A steel shaft in a toy gearbox passes through two sheet-metal cheeks and needs something on each end to stop it sliding out. Each robot has two such shafts, so we need 80,000 pieces a year.

- Shaft: 2.0 mm diameter, 40 mm long, chamfered and lightly knurled near both ends.
- Cheeks: outer faces 30 mm apart, holes 2.1 mm. About 5 mm of shaft stands out on each side.
- The shaft may creep round, so the piece must not drag on the cheek.
- No working thrust, only handling.
- A pupil fits it with fingers or pliers, without glue.

A push-on nylon cap is enough here, since nothing but handling pulls on it. Nylon stretches over the knurl and grips without cracking.

The bore is 1.95 on the 2.0 shaft, held to ±0.035 so that none come out loose, with a 0.3 lead-in at both ends. I use nearly all of the 5 mm stub: the pad is 4.8 long and sits 0.1 off the cheek. At 5.6 mm across it can be held in pliers, and the wall is 1.8 thick.

If the shaft slides over, the pad touches the cheek. I put a raised rim there, 4 mm across and 0.4 high, so that it rubs at a small radius and not over the whole end. The body tapers by half a degree from its widest line, where the mould parts.

CAD program (CadQuery, mm):

```python
"""Pad. Keeps the countershaft in; its raised rim, at z = 0, faces the cheek."""

from math import radians, tan
import cadquery as cq

HUB_DRAFT = 0.5
LEAD_IN = 0.3
PAD_BORE = 1.95
PAD_D = 5.6
PAD_L = 4.8
PAD_RIM_D = 4
PAD_RIM_L = 0.4


def outline(points):
    """A closed polygon on the XZ plane; its points are (radius, z) of something round."""
    return cq.Workplane("XZ").polyline(points).close()


def hub(d, root, end):
    """The section of a hub that tapers from its root to its end."""
    return outline([(0, root), (d / 2, root), (d / 2 - abs(end - root) * tan(radians(HUB_DRAFT)), end), (0, end)])


def bore(d, low, high):
    """The section of a bore with a lead-in at each end."""
    return outline([
        (0, low),
        (d / 2 + LEAD_IN, low),
        (d / 2, low + LEAD_IN),
        (d / 2, high - LEAD_IN),
        (d / 2 + LEAD_IN, high),
        (0, high),
    ])


pad = (
    hub(PAD_D, PAD_RIM_L, PAD_L)
    .revolve(360, (0, 0, 0), (0, 1, 0))
    .union(cq.Workplane("XY").circle(PAD_RIM_D / 2).extrude(PAD_RIM_L))
    .faces(">Z")
    .edges()
    .fillet(LEAD_IN)
    .cut(bore(PAD_BORE, 0, PAD_L).revolve(360, (0, 0, 0), (0, 1, 0)))
)

result = pad
```
